A two-wheeled hand truck for 250 kg needs a fixed axle through two cast brackets, with a wheel turning on each end. Distances are from the truck's centre plane, the same on both sides.

- Bracket bosses: 16 mm bore, from 141 to 173 mm.
- Each boss has a slot across its inner face, 4.5 mm wide and 4 mm deep, for a 4 mm pin through the axle. The slots lie level when the truck is tipped back 45°, its usual rolling angle.
- Wheels: 16 mm bearings in a hub 45 mm long, with a 3 mm washer on each side. The first washer lies against the boss.
- Each wheel carries 1,320 N at 212 mm from the centre.
- Wheels come off for punctures, and run with 0.5 to 2 mm of end play.
- The ends stay within 250 mm of the centre.
- Wet yards; 20,000 a year.

Bending decides the steel. Each wheel's load acts 55 mm outside its bracket's middle: 1,320 × 55 = 72.6 N m, or 184 MPa in a 15.9 mm bar. Mild steel at 235 MPa would yield at half as much again, so I use C45, at 340 MPa or more. Bright 5/8 inch bar runs in 16 mm bearings as it comes, so it is only sawn to 464 mm, chamfered 1 mm, cross-drilled and zinc-plated.

The inner 4 mm holes, 142.75 mm from the centre, take the pins that lie in the bracket slots, so the axle neither turns nor shifts. Their direction matters. Level, they lie on the neutral axis and cost about 3% of the section's stiffness. Upright, they would raise the stress to about 320 MPa.

The outer 4 mm holes, at 227 mm, take split pins. These leave each wheel 1.2 mm of end play.

CAD program (CadQuery, mm):

```python
"""Axle. Its pins lie in the brackets' slots, so that it neither turns nor shifts.

Drawn with its cross holes upright, along Z; on the truck they lie level when it is tipped back 45 degrees.
"""

import cadquery as cq

RAIL_OUT = 152
AXLE_D = 15.9
AXLE_L = 464
AXLE_CHAMFER = 1
BRACKET_T = 10
BRACKET_BOSS = 32
SPRING_PIN_D = 4
BRACKET_X = RAIL_OUT + BRACKET_T / 2
SPRING_PIN_X = BRACKET_X - BRACKET_BOSS / 2 + SPRING_PIN_D / 2 - 0.25
HUB_L = 45
HUB_X = BRACKET_X + BRACKET_BOSS / 2 + 3
AXLE_PIN_X = HUB_X + HUB_L + 6
AXLE_HOLES = [(side * x, d) for x, d in ((SPRING_PIN_X, SPRING_PIN_D), (AXLE_PIN_X, 4)) for side in (1, -1)]

axle = (
    cq.Workplane("YZ")
    .circle(AXLE_D / 2)
    .extrude(AXLE_L / 2, both=True)
    .edges("%CIRCLE")
    .chamfer(AXLE_CHAMFER)
)
for x, diameter in AXLE_HOLES:
    axle = (
        axle.copyWorkplane(cq.Workplane("XY", origin=(0, 0, AXLE_D)))
        .pushPoints([(x, 0)])
        .hole(diameter)
    )

result = axle
```
